- Removable floor of a pool cleaner: water enters through it, and the filter bag stands on it.
- Datum: centre of its underside; x across, z up.
- Hull opening: 329.8 × 233.8 mm, corners R10.9, 3 mm deep, then a ledge round an opening of about 323 × 227 mm.
- Hull windows for a finger latch at each end: x ±164, 24 mm wide, z 6.4 to 17.6. Latch travel 6 mm, spring 7 × 22 mm.
- Bag: 1.5 mm felt, inside 272 × 206 mm, its hem down to z 21. A frame, 274.4 × 208.4 mm inside, squeezes it from z 21 to 34. Its hooks catch at z 13, at x ±60 on the long sides.
- Bag hoops: 4 mm wire legs at (±124, ±84).
- Flow 17 m³/h, with flaps that hold dirt back.
- 185 N of water stands on it at lift-out.
- Taken out by hand daily; 6,000 a year.

The lid has many small features on one plate, so it is an ABS moulding, tough enough for daily handling. The plate is 3 mm thick and has 0.9 mm of play a side in the hull. Twenty-two sloping ribs steer it in, and their notches seat the bag's frame.

A rim rises to z 37 and takes the bag's hem. Four beads on its long sides hold the frame's hooks; two slides in the tool form their undersides.

Two intakes of 130 × 24 mm lie diagonally opposite. Water passes them at 0.0047 / 0.0062 = 0.76 m/s. Their throats rise above the plate and form seats for rubber flaps, with three screw bosses behind each.

The 185 N goes to the two end latches, 93 N each, so their pockets are boxed in and ribs up to 9 mm high stiffen the plate between them. Tapered sockets take the hoops' legs.

CAD program (CadQuery, mm):

```python
"""Bottom lid. Its underside lies at z = HULL_Z, so every z here is 15 mm more than in the brief."""

import math
import cadquery as cq

WALL = 3
DRAFT, PIN_DRAFT = 1, 0.6
PILOT_SMALL = 2.3
SIDES = (1, -1)
CORNERS = [(1, 1), (-1, 1), (-1, -1), (1, -1)]
HULL_X, HULL_Y, HULL_Z, WAIST_Z = 164, 116, 15, 94
HULL_ROWS = [(HULL_Z, HULL_X, HULL_Y, 12, 0), (WAIST_Z, HULL_X, HULL_Y, 12, 0), (136, HULL_X, 141, 26, 3),
             (168, HULL_X, 166, 40, 6), (175, HULL_X, 174, 42, 7), (196, HULL_X, 174, 42, 7)]
HULL_WALLS = [(2.7, 2.7), (3.8, 3.8), (3.2, 3.8), (2.8, 4), (2.7, 3.8), (2.4, 3.2)]  # side and end wall at each row
LID_X, LID_Y, LID_R, LID_PLAY, RIM_X, RIM_Y, RIM_TOP = 164, 116, 10, 0.9, 136, 103, 52
LID_RIBS_X, LID_RIBS_Y, LID_RIB_TOP = range(-120, 121, 40), (-65, -25, 25, 65), 42
INTAKE_X, INTAKE_Y, INTAKE_L, INTAKE_W, INTAKE_TOP = 30, 54, 130, 24, 32
FLAP_GRIP = 1.7
FLAP_SCREWS = (-50, 0, 50)
FLAP_BACK = 22
FLAP_HOLE = 6
LATCH_X = 101
LATCH_W = 24
LATCH_LOW = 18.5
LATCH_TOP = 32
LATCH_SCREW = 147.5
LATCH_LUG = 108
LATCH_FRONT = 160
BAG_T = 1.5
BAG_HEM = 36
SADDLE_Y = 64
FRAME_T = 2.4
FRAME_GRIP = 0.3
HOOK_X = 60
HOOK_W = 14
HOOK_Z = 28
FRAME_Y = RIM_Y + BAG_T - FRAME_GRIP
HOOP_D = 4
HOOP_X = 124
HOOP_FOOT = 19
HOOP_Y = (RIM_Y + SADDLE_Y + BAG_T) / 2


def lean(height, degrees=DRAFT):
    return abs(height) * math.tan(math.radians(degrees))


def plan(half_x, half_y, radius):
    """A rounded rectangle."""
    return cq.Sketch().rect(2 * half_x, 2 * half_y).vertices().fillet(radius)


def tub(half_x, half_y, radius, z0, z1, draft=DRAFT):
    """A rounded block of this size at z0, which narrows toward z1."""
    less = lean(z1 - z0, draft)
    rows = sorted([(z0, half_x, half_y, radius), (z1, half_x - less, half_y - less, max(radius - less, 0.3))])
    plans = [plan(*sizes).moved(cq.Location((0, 0, z))) for z, *sizes in rows]
    return cq.Workplane("XY").placeSketch(*plans).loft(ruled=True)


def peg(d, z0, z1, draft=DRAFT):
    """A boss or core pin, d across at its free end z0, which thickens toward z1."""
    (low, r_low), (high, r_high) = sorted([(z0, d / 2), (z1, d / 2 + lean(z1 - z0, draft))])
    return cq.Workplane(obj=cq.Solid.makeCone(r_low, r_high, high - low, cq.Vector(0, 0, low)))


def pilot(d, floor, mouth):
    """The cored hole of a thread-forming screw, tapered just enough to leave its pin."""
    return peg(d + 0.1 - 2 * lean(mouth - floor, PIN_DRAFT), floor, mouth, PIN_DRAFT)


def block(x0, x1, y0, y1, z0, z1, draft=DRAFT):
    """A box of this size at z0, which narrows toward z1."""
    (low, d_low), (high, d_high) = sorted([(z0, 0), (z1, lean(z1 - z0, draft))])
    return (
        cq.Workplane("XY", origin=((x0 + x1) / 2, (y0 + y1) / 2, low))
        .rect(x1 - x0 - 2 * d_low, y1 - y0 - 2 * d_low)
        .workplane(offset=high - low)
        .rect(x1 - x0 - 2 * d_high, y1 - y0 - 2 * d_high)
        .loft(ruled=True)
    )


def pair(part):
    """The part and its copy half a turn about the middle."""
    return part.union(part.rotate((0, 0, 0), (0, 0, 1), 180))


def hull_inside(z):
    """How far the inside of the hull's side wall lies from the middle."""
    walls = [(row[0], wall[0]) for row, wall in zip(HULL_ROWS, HULL_WALLS)]
    (z0, w0), (z1, w1) = next(pair for pair in zip(walls, walls[1:]) if z <= pair[1][0])
    return HULL_X - w0 - (w1 - w0) * (z - z0) / (z1 - z0)


def latch_pocket():
    """The room of a lid latch, with the lug for its spring and the boss that guides it."""
    return (
        block(LATCH_X, HULL_X + 2, -LATCH_W / 2 - 0.7, LATCH_W / 2 + 0.7, HULL_Z, LATCH_TOP + 0.3)
        .cut(block(LATCH_X - 2, LATCH_LUG + 0.15, -1.6, 1.6, LATCH_TOP + 1, LATCH_LOW + 3))
        .cut(peg(6, LATCH_LOW - 0.2, LATCH_TOP + 1, 0.6).translate((LATCH_SCREW, 0, 0)))
    )


def intake_throat():
    return tub(INTAKE_L / 2 + 0.3, INTAKE_W / 2 + 0.3, 2.5, HULL_Z, INTAKE_TOP)


def lid_rib(rim, edge):
    """Its outer edge steers the lid into the hull; its notch seats and backs the bag's frame."""
    top, frame = HULL_Z + WALL, rim + BAG_T - FRAME_GRIP + FRAME_T + 0.15
    reach = edge - (HULL_X - hull_inside(top)) - LID_PLAY
    points = [(rim - 1, top), (reach, top), (reach - 0.1, top + 4), (max(reach - 10, frame + 2.6), LID_RIB_TOP),
              (frame + 0.7, LID_RIB_TOP), (frame, BAG_HEM), (rim - 1, BAG_HEM)]
    return (
        cq.Workplane("XZ").polyline(points).close().extrude(2, both=True)
        .intersect(block(rim - 2, edge, -1.15, 1.15, top, LID_RIB_TOP, PIN_DRAFT))
    )


def make_bottom_lid():
    top, half = HULL_Z + WALL, LATCH_W / 2 + 0.5
    intakes = [(s * INTAKE_X, s * INTAKE_Y, 0) for s in SIDES]
    bosses = [(s * (INTAKE_X + x), s * (INTAKE_Y - FLAP_BACK), 0) for s in SIDES for x in FLAP_SCREWS]
    sockets = [(i * HOOP_X, j * HOOP_Y, 0) for i, j in CORNERS]
    lid = tub(LID_X, LID_Y, LID_R, HULL_Z, top)

    # The rim for the bag's hem, with beads for the frame's hooks; guide ribs, and stiffening ribs
    lid = lid.union(
        tub(RIM_X + 0.3, RIM_Y + 0.3, 1.5, top, RIM_TOP, 0.6)
        .cut(tub(RIM_X - 2.3, RIM_Y - 2.3, 0.4, top, RIM_TOP, -0.6))
    )
    crest = FRAME_Y - 0.1
    bead = (
        cq.Workplane("YZ")
        .polyline([(RIM_Y - 1, HOOK_Z + 0.1), (crest, HOOK_Z + 0.1), (crest, HOOK_Z + 1), (RIM_Y - 1, HOOK_Z + 7)])
        .close()
        .extrude(HOOK_W / 2, both=True)
    )
    for s in SIDES:
        lid = lid.union(pair(bead.translate((s * HOOK_X, 0, 0))))
    side_rib = lid_rib(RIM_X, HULL_X)
    for y in LID_RIBS_Y:
        lid = lid.union(pair(side_rib.translate((0, y, 0))))
    end_rib = lid_rib(RIM_Y, HULL_Y).rotate((0, 0, 0), (0, 0, 1), 90)
    for x in LID_RIBS_X:
        lid = lid.union(pair(end_rib.translate((x, 0, 0))))
    lid = lid.union(block(-LATCH_X + 1, LATCH_X - 1, -1, 1, top, top + 9))
    lid = lid.union(pair(block(59, 61, -RIM_Y + 1, 20, top, top + 8)))

    # Intake throats, shouldered bosses for the flaps, sockets for the hoops, and the latches' pockets
    throat = tub(INTAKE_L / 2 + 2.8, INTAKE_W / 2 + 2.8, 5, top, INTAKE_TOP)
    for at in intakes:
        lid = lid.union(throat.translate(at))
    boss = peg(8, INTAKE_TOP, top).union(peg(FLAP_HOLE - 0.2, INTAKE_TOP + FLAP_GRIP, INTAKE_TOP))
    for at in bosses:
        lid = lid.union(boss.translate(at))
    for at in sockets:
        lid = lid.union(peg(8.6, HOOP_FOOT + 18, top).translate(at))
    front, roof = LATCH_FRONT + 0.4, LATCH_TOP + 3
    lead_in = (
        cq.Workplane("XZ")
        .polyline([(front - 3, roof), (front, roof - 2.3), (front, roof)])
        .close()
        .extrude(LATCH_W, both=True)
    )
    lid = lid.union(pair(block(LATCH_X - 2.8, front, -half - 2.9, half + 2.9, top, roof).cut(lead_in)))

    lid = lid.cut(pair(latch_pocket()))
    for at in intakes:
        lid = lid.cut(intake_throat().translate(at))
    for at in bosses:
        lid = lid.cut(pilot(PILOT_SMALL, top + 1, INTAKE_TOP + FLAP_GRIP).translate(at))
    for at in sockets:
        lid = lid.cut(peg(HOOP_D + 0.15, HOOP_FOOT, HOOP_FOOT + 18, PIN_DRAFT).translate(at))
    return lid.cut(pair(pilot(PILOT_SMALL, LATCH_TOP + 0.5, LATCH_LOW - 0.3).translate((LATCH_SCREW, 0, 0))))


result = make_bottom_lid()
```
